When a robot backs into its dock, two sprung shoes press on two conductors on its rear panel and charge the battery. This is one of those conductors.

Datum: centre of its seat on the panel's outer face.
- The shoe's contact plane is 10 mm out from the seat. The land there must be at least 50 mm wide and 6 mm high.
- The other conductor is centred 18 mm above or below, at the opposite pole. Keep at least 6 mm between them.
- Panel: plastic, 3 mm thick, with 3.4 mm holes at 22 mm left and right for M3 x 8 screws from inside, and an opening in the middle where an M3 ring terminal must touch the conductor directly.
- 42 V DC, 4 A; shoes slide on at every docking, for years.
- 600 a year.

The shoes need a hard, clean land, and the cable a direct metal joint. Free-machining brass gives both and is quick to mill from bar; 8 µm of nickel keeps the face from tarnishing.

The bar is 64 mm long with round ends, and 10 mm high and thick. Its thickness brings the face to the shoe's plane, and its height leaves 8 mm to the other pole. A 1 mm chamfer round the front lets the shoes ride on without catching, and still leaves a land 8 mm high.

Three M3 threads enter from the back: the outer two hold the bar to the panel, the middle one takes the ring terminal, so no current passes through a mounting screw. They are 6 mm deep, enough for the 5 mm of screw that comes through the panel. With the drill's run-out, about 1.5 mm of brass remains under the contact face, which stays unbroken.

The model, in build123d:

```python
"""Charging contact."""

import math
from functools import cache
from build123d import *

CUT = Mode.SUBTRACT


def tan(angle):
    return math.tan(math.radians(angle))


PITCH = {3: 0.5, 4: 0.7, 5: 0.8, 6: 1}
CORE = {d: d - p for d, p in PITCH.items()}
SPARE_DRILL = 3.5  # pitches of drilled hole under a blind thread
CONTACT_L = 64
CONTACT_W = 10
CONTACT_T = 10
CONTACT_SCREW = 22
CONTACT_THREAD = 6


def profile(*points):
    """A closed outline in the XZ plane; a third number rounds that corner."""
    with BuildSketch() as sketch:
        Polygon(*[p[:2] for p in points], align=None)
        for x, z, r in (p for p in points if len(p) == 3):
            fillet(sketch.vertices().sort_by_distance((x, z, 0))[0], r)
    return Plane.XZ * sketch.sketch


def tapped_depth(d, thread):
    return thread + SPARE_DRILL * PITCH[d]


@cache
def blind_hole(d, depth, core=None, core_depth=0):
    """The room of a hole that goes down from z = 0 and ends in the drill's point; a thread has its tap drill under it."""
    r, low = (core or d) / 2, core_depth or depth
    step = [(d / 2, -depth)] if core else []
    with BuildPart() as part:
        revolve(profile((0, 0), (d / 2, 0), *step, *[(r, -depth)] * bool(core), (r, -low), (0, -low - r / tan(59))), Axis.Z)
    return part.part


def blind_thread(d, thread):
    return blind_hole(d, thread, CORE[d], tapped_depth(d, thread))


def cut_at(tool, places, z, up=True):
    """Cuts a hole's room at each place of a face that looks up or down."""
    with Locations(*[Location((x, y, z), (0 if up else 180, 0, 0)) for x, y in places]):
        add(tool, mode=CUT)


with BuildPart() as part:
    with BuildSketch():
        SlotOverall(CONTACT_L, CONTACT_W)
    extrude(amount=CONTACT_T)
    chamfer(part.edges().group_by(Axis.Z)[-1], 1)
    cut_at(blind_thread(3, CONTACT_THREAD), [(k * CONTACT_SCREW, 0) for k in (-1, 0, 1)], 0, up=False)

result = part.part
```
